A syringe tip slides sideways into a hand-held dispenser; this piece lets the user feel it click home and stops it from sliding out. Datum: its screw seat, facing the incoming tip.
- Tip: flange 23.8 to 24 mm across and 5 mm thick, axis 14.6 mm in front of the seat when home.
- Fixing: a 2.2 mm tapping screw shared with a flat spring. Its head, 1.8 mm high, is the flange's inner stop.
- Room: side walls 14 mm either side of the centre, which run into the back wall, about 3.5 mm behind the seat, with a 12 mm radius; height as the flange's.
- Push-in force for this click: up to about 10 N. It must let go again on a firm pull by hand.
- Thousands of tip changes; ethanol wipes.
- 20,000 pieces a year.

The flange is round, so anything that closes behind its widest point will hold it. I bend a U from 301 spring strip, 0.8 × 5 mm, which reaches round the rim with about 23.8 mm between its arms. Its shoulders slant at 45° to clear the housing's rounded corners. Two rounded noses stand 6.2 mm beyond the flange's centre and press it against the screw's head.

The noses are about 21.0 mm apart, so each must give 1.5 mm as the 24 mm flange passes. I estimate 12.5 N sideways on each, of which some 7 N is felt as push, because the rim meets them at a slant. Their ends flare outward to lead the rim in, and the same rounded shape lets it out again.

The arms have little room to spread. Where each turns in towards its nose it moves out by about 1.1 mm, so its outside comes to 12.65 + 1.1 = 13.75 mm from the centre. That leaves 0.25 mm to the side wall for the bends to vary. Noses 20.4 mm apart and 6.7 mm beyond the flange's centre would each have to give 1.8 mm and would leave the arms only 0.05 mm, less than the bends will vary, and an arm that touches makes the click much stiffer.

Beside the 2.4 mm screw hole, 12.5 × 20.4 N mm over 2.6 × 0.8²/6 = 0.277 mm³ gives about 920 MPa. That is high, so hard-rolled strip is needed, and its life over many tip changes has to be tested. Tumbling removes sharp edges.

The model, in build123d:

```python
"""Flange latch."""

from build123d import *

RIB_DRAFT = 0.6
SMALL_CLEAR = 2.4
LATCH_T, LATCH_R, LATCH_W = 0.8, 3.2, 5  # the flange clicks in behind the latch's two noses, against the screw's head
LATCH_LINE = [(0.4, 0), (0.4, 5.2), (7.6, 12.4), (17, 12.25), (20.55, 10.65), (23.05, 11.45)]  # the arms stay 0.25 off the side walls as the flange passes


def prism(outline, x0, x1, draft=RIB_DRAFT):
    """An outline in (y, z), drawn from depth x0 to x1 and narrowing by the draft."""
    way = 1 if x1 > x0 else -1
    with BuildPart() as part:
        with BuildSketch():
            add(outline)
        extrude(amount=abs(x1 - x0), taper=draft)
    return Plane((x0, 0, 0), (0, 1, 0), (way, 0, 0)) * part.part


def post(x0, x1, y, z, d, draft=RIB_DRAFT):
    """A drafted boss or hole, at full size at depth x0."""
    with BuildSketch() as outline:
        Circle(d / 2)
    return Pos(0, y, z) * prism(outline.sketch, x0, x1, draft)


def strip(line, thickness, radius, width):
    """Sheet bent along a centre line in (x, y)."""
    with BuildPart() as part:
        with BuildSketch():
            with BuildLine():
                FilletPolyline(*line, radius=radius + thickness / 2)
            trace(line_width=thickness)
        extrude(amount=width / 2, both=True)
    return part.part


def both_arms(half):
    return [*((x, -y) for x, y in half[:0:-1]), *half[1:]]


half = LATCH_LINE
thickness = LATCH_T
radius = LATCH_R
width = LATCH_W

with BuildPart() as clip:
    add(strip(both_arms(half), thickness, radius, width))
    add(post(-1, 1, 0, 0, SMALL_CLEAR, 0), mode=Mode.SUBTRACT)

result = clip.part
```
